In a four-stage planetary reducer this carrier takes the torque of three planets and passes it to the next stage's sun. It has no bearing of its own and floats on its planets. 35 N·m, 44 at the limit, 83 rpm, both directions, greased.

z = 0 is its face toward the output. A thrust washer, 28 × 69.4, lies at z = −0.2. The planets begin at z = 8.2 on the other side. They turn on 8 mm m6 dowels, 16 long, at a radius of 21 mm, evenly spaced. The ring gear round it is 69.9 mm over its tooth tips.

The sun points toward the output. It has 18 teeth, module 1, 25°, shift +0.2, and its end is ground to 19.0 over the tips for 7.7 mm. It must be centred and driven here, and end below the face on the planets' side.

Quantity: 5,000 a year.

Each pin takes only 44 / (3 × 0.021) = 0.7 kN, so pins held at one end will do, and a plain disc is enough. It is turned from 42CrMo4, then broached and reamed.

The disc is 8 mm thick, which fills the room and leaves 0.2 mm of play to washer and planets. It is 69.6 across. That is 0.15 mm a side inside the ring's teeth, so it can float but not wander.

The middle is broached to the sun's own tooth form. The hollow measures 18.97 where it meets the ground tips of 19.0, so it grips and centres the sun there and drives it by its flanks. The hollow goes right through, which suits a pull broach.

The pin holes also go through and are reamed to 7.98, so a standard m6 dowel is a press fit with about 7 mm of grip. A small chamfer on the planets' side guides each pin in.

The model, in CadQuery:

```python
"""Second carrier."""

import math
import cadquery as cq

SUN_FORM, PLANET_FORM = dict(module=1, pressure=25, shift=0.2), dict(module=1, pressure=25, shift=-0.2)
RING = dict(PLANET_FORM, teeth=72, tip=37.05, root=34.95)  # the hollow of the ring
TOOTH_PLAY, BORE_CHAMFER = 0.05, 0.4  # the play comes off each gear's tooth


def stage(sun, count, face, disc, pin, cheek=0):
    """A planetary stage: its sun's teeth, its planets' number and width, its carrier's disc, its pins, and the second cheek of a cage."""
    planet = (RING["teeth"] - sun) // 2
    return dict(sun=dict(SUN_FORM, teeth=sun, tip=sun / 2 + 1.1), planet=dict(PLANET_FORM, teeth=planet), orbit=(sun + planet) / 2, ratio=1 + RING["teeth"] / sun,
                count=count, face=face, disc=disc, pin=pin, cheek=cheek)


MIDDLE = stage(18, 3, 16.5, 7, (10, 28), 6)
FAST = stage(12, 3, 10, 8, (8, 16))
SUN_STEP = 0.6
SUN_PRESS = 0.03
CARRIER_R = RING["root"] - 0.15
PIN_PRESS = 0.02  # reamed so much under size; an m6 dowel adds 0.01


def polar(r, degrees):
    return r * math.cos(math.radians(degrees)), r * math.sin(math.radians(degrees))


def half_tooth(r, module, teeth, shift=0, play=0, pressure=20, **_):
    """Half the angle that an involute tooth takes at radius r, in degrees."""
    across = math.radians(pressure)
    normal, pitch = math.tan(across), module * teeth / 2
    here = math.acos(min(1, pitch * math.cos(across) / r))
    return math.degrees((math.pi / 2 + 2 * shift * normal) / teeth - play / 2 / pitch + normal - across - math.tan(here) + here)


def gear_radii(module, teeth, shift=0, tip=None, root=None, pressure=20, **_):
    """Root, start of the involute, and tip."""
    pitch = module * teeth / 2
    root = root or pitch + module * (shift - 1.25)
    return root, max(root, pitch * math.cos(math.radians(pressure))), tip or pitch + module * (shift + 1)


def gear_outline(gear, play, turn=0):
    """A spur gear with a tooth on +x; a negative play gives the hollow that takes it."""
    root, low, tip = gear_radii(**gear)
    middle = (2 * low + tip) / 3
    at_low, at_middle, at_tip = [half_tooth(r, play=play, **gear) for r in (low, middle, tip)]
    step = 360 / gear["teeth"]
    outline = cq.Workplane("XY").moveTo(*polar(root, turn - at_low))
    for k in range(gear["teeth"]):
        at = turn + k * step
        outline = (
            outline.lineTo(*polar(low, at - at_low))
            .threePointArc(polar(middle, at - at_middle), polar(tip, at - at_tip))
            .threePointArc(polar(tip, at), polar(tip, at + at_tip))
            .threePointArc(polar(middle, at + at_middle), polar(low, at + at_low))
            .lineTo(*polar(root, at + at_low))
            .threePointArc(polar(root, at + step / 2), polar(root, at + step - at_low))
        )
    return outline.close()


def sun_turn(size):
    """A sun stands half a tooth on where its planets have an odd number of teeth."""
    return size["planet"]["teeth"] % 2 * 180 / size["sun"]["teeth"]


def sun_hollow(size):
    """The broached hollow that drives that stage's sun by its flanks, and grips it by its ground tips."""
    root, _, tip = gear_radii(**size["sun"])
    return dict(size["sun"], tip=tip - SUN_STEP - SUN_PRESS / 2, root=root + 0.15)


size = FAST
drives = MIDDLE

hollow = sun_hollow(drives)
high, d = size["disc"], size["pin"][0]
outside = [(CARRIER_R - 0.5, 0), (CARRIER_R, 0.5), (CARRIER_R, high - 0.5), (CARRIER_R - 0.5, high)]
inside = [(hollow["root"] + 0.5, 0), (hollow["root"], 0.5), (hollow["root"], high)]

carrier = (
    cq.Workplane("XZ")
    .polyline(outside + inside[::-1])
    .close()
    .revolve(360, (0, 0, 0), (0, 1, 0))
    .cut(gear_outline(dict(hollow, root=hollow["root"] - 0.1), TOOTH_PLAY - 0.02, sun_turn(drives)).extrude(high + 1))
)

# the seats of the pins
carrier = (
    carrier.faces(">Z")
    .workplane(origin=(0, 0, 0))
    .polarArray(size["orbit"], 0, 360, size["count"])
    .cskHole(d - PIN_PRESS, d + 2 * BORE_CHAMFER, 90)
)

result = carrier
```
